Each wing panel of our survey aircraft needs an aileron, 60 a year in all; one piece should serve left and right. Take the hinge line as datum. The wing's edge stands 0.5 mm ahead of it, in an opening 665 mm long. There the wing's flat underside is 5 mm below the line. Its top slopes down 0.2 mm per mm to a trailing edge 1 mm thick, 48 mm aft. Four 3 mm hinge pins reach 14 mm aft of the line, 60 and 290 mm either side of mid-length. At mid-length a horn's flat tab, 3 mm thick, passes right through from below, between 8 and 24 mm aft. Travel is 20° each way. At 100 km/h the air load is up to 15 N, or 0.36 N m about the hinge. Keep it light, and expect damp grass.

A solid wedge that continues the wing's section needs no skin or ribs if the material is light. Cedar at about 0.37 g/cm³ makes it roughly 65 g. It is sawn to section, slotted, drilled and painted against damp.

The piece is 662 mm long, which leaves 1.5 mm at each end. A square nose would hit the wing's edge at 20°, so the nose is bevelled by 27° above and below, with a 1.6 mm land between. At full travel the lower corner then clears the wing by over 1 mm.

The hinge holes are 3.1 mm across and 15 mm deep. They slope down 5.4° along the middle of the wedge, so the wood stays about equally thick above and below the pin. The horn's slot is 3.1 mm wide and goes right through. It is 19.2 mm long for a 16 mm tab, because the cutter leaves round ends. Horn and hinges lie evenly about mid-length, so the same piece fits either wing.

The part in CadQuery (millimetres):

```python
"""Aileron."""

import math
import cadquery as cq

TRAILING_EDGE, WEDGE_SLOPE = 1, 0.2
GLUE = 0.1
SURFACE_CHORD = 48
HINGE_Z = 5
HINGE_GAP = 1
BEVEL, NOSE_LAND = 27, 1.6
WEDGE_MIDLINE = math.degrees(math.atan((HINGE_Z - TRAILING_EDGE / 2) / SURFACE_CHORD))
HINGE_HOLE = 3.1
HINGE_DEPTH = 15
AILERON_LENGTH = 662
AILERON_HINGES = (-290, -60, 60, 290)
HORN_THICK = 3
HORN_TAB = (8, 24)


def sin(degrees):
    return math.sin(math.radians(degrees))


def cos(degrees):
    return math.cos(math.radians(degrees))


def tan(degrees):
    return math.tan(math.radians(degrees))


def wedge_top(y):
    return TRAILING_EDGE + (SURFACE_CHORD - y) * WEDGE_SLOPE - HINGE_Z


def wedge_outline():
    nose, land = HINGE_GAP / 2, NOSE_LAND / 2
    shoulder = nose + (wedge_top(nose) - land) * tan(BEVEL) / (1 + WEDGE_SLOPE * tan(BEVEL))
    chin = nose + (HINGE_Z - land) * tan(BEVEL)
    return [(chin, -HINGE_Z), (SURFACE_CHORD, -HINGE_Z), (SURFACE_CHORD, wedge_top(SURFACE_CHORD)), (shoulder, wedge_top(shoulder)), (nose, land), (nose, -land)]


HINGE_WAY = (0, cos(WEDGE_MIDLINE), -sin(WEDGE_MIDLINE))
HORN_SLOT = (sum(HORN_TAB) / 2, HORN_TAB[1] - HORN_TAB[0] + HORN_THICK + 2 * GLUE, HORN_THICK + GLUE)  # middle, length, width
x0 = -AILERON_LENGTH / 2
x1 = AILERON_LENGTH / 2
horn = 0
hinges = AILERON_HINGES

surface = cq.Workplane("YZ").workplane(offset=x0).polyline(wedge_outline()).close().extrude(x1 - x0)

horn_slot = (
    cq.Workplane("XY")
    .center(horn, HORN_SLOT[0])
    .slot2D(*HORN_SLOT[1:], angle=90)
    .extrude(10, both=True)
)

hinge_holes = (
    cq.Workplane(cq.Plane(origin=(0, 0, 0), xDir=(1, 0, 0), normal=HINGE_WAY))
    .pushPoints([(x, 0) for x in hinges])
    .circle(HINGE_HOLE / 2)
    .extrude(HINGE_DEPTH)
)

result = surface.cut(horn_slot).cut(hinge_holes)
```
